This is the floor plate of a trolley that runs on two rails and carries a vertical lift. All positions are from the lift axis, x along travel. Four bearing blocks sit below at x = -200 and 310, y = ±435, each taking four M8 screws at 45 x 57 mm. Two columns, 80 mm square, pass through at y = ±260 and are welded in; together they pull down with about 5 kN. The lift motor also passes through, filling x = -24 to 214 and y = 27 to 217, beside a 40 mm square rack on the axis. Stiffening tubes are welded across the top at x = -90 and 445, and 50 mm high rims along the edges. Stop plates are welded below at x = -245 and 365, y = ±340. Two M16 x 1.5 hose unions go in at x = -165, y = 260 and 290, and an M5 earth screw at (-190, 130). Yearly need: 30.

One flat plate can hold the blocks and columns and let the motor through, so I laser-cut it from 12 mm S235 and drill and tap it afterwards. It measures 805 x 980 mm, from x = -255 to 550, which covers all four blocks and all four stop plates.

The columns and the motor share one opening. An 81 x 601 mm slot takes both columns with 1 mm of play in each direction, so its ends set their spacing for welding. A hatch of 265 x 450 mm joins it and clears the motor by at least 8 mm. Its two free corners have a 12 mm radius.

Beside the slot, a strip of about 190 mm remains on each side, and the welded tubes and rims stiffen it. The sixteen block holes are 9 mm, so the blocks can settle on their rails before the M8 screws are tightened. The hose unions screw directly into the 12 mm plate.

The part in build123d (millimetres):

```python
"""Deck. Its origin lies on the lift axis."""

from build123d import *

SIDES = (-1, 1)


def grid(dx, dy, x=0, y=0):
    return [(x + i * dx / 2, y + j * dy / 2) for i in SIDES for j in SIDES]


def shifted(points, x, y):
    return [(u + x, v + y) for u, v in points]


CLEAR = {4: 4.5, 5: 5.5, 6: 6.6, 8: 9, 10: 11, 12: 13.5, 14: 15.5, 16: 17.5}
UNION_THREAD = (16, 1.5)
RAIL_Y = 435
BLOCK_XS = (-975, -465)
BLOCK_SCREWS = grid(45, 57)
DECK_EARTH = (-190, 130)
HEAD_X = -775
DECK_ENDS, DECK_W, DECK_T = (-1030, -225), 980, 12
DECK_X, DECK_L = sum(DECK_ENDS) / 2, DECK_ENDS[1] - DECK_ENDS[0]
DECK_HATCH, DECK_PLAY = (265, 450), 1
DECK_SCREWS = [screw for x in BLOCK_XS for s in SIDES for screw in shifted(BLOCK_SCREWS, x - HEAD_X, s * RAIL_Y)]
COLUMN = 80
COLUMN_Y = 260
COIL_AT = (-165, 275)
UNIONS = shifted([(0, -15), (0, 15)], *COIL_AT)


def holes(plane, points, d, depth=None):
    with Locations(plane), Locations(*points):
        Hole(d / 2, depth)


with BuildPart() as piece:
    with BuildSketch():
        with Locations((DECK_X - HEAD_X, 0)):
            Rectangle(DECK_L, DECK_W)
        with Locations((DECK_PLAY / 2, 0)):
            Rectangle(COLUMN + DECK_PLAY, 2 * COLUMN_Y + COLUMN + DECK_PLAY, mode=Mode.SUBTRACT)
        with Locations(((DECK_HATCH[0] - COLUMN) / 2, 0)):
            RectangleRounded(*DECK_HATCH, DECK_T, mode=Mode.SUBTRACT)
    extrude(amount=DECK_T)
    holes(Plane.XY, DECK_SCREWS, CLEAR[8])
    holes(Plane.XY, UNIONS, UNION_THREAD[0])
    holes(Plane.XY, [DECK_EARTH], 5)

result = piece.part
```
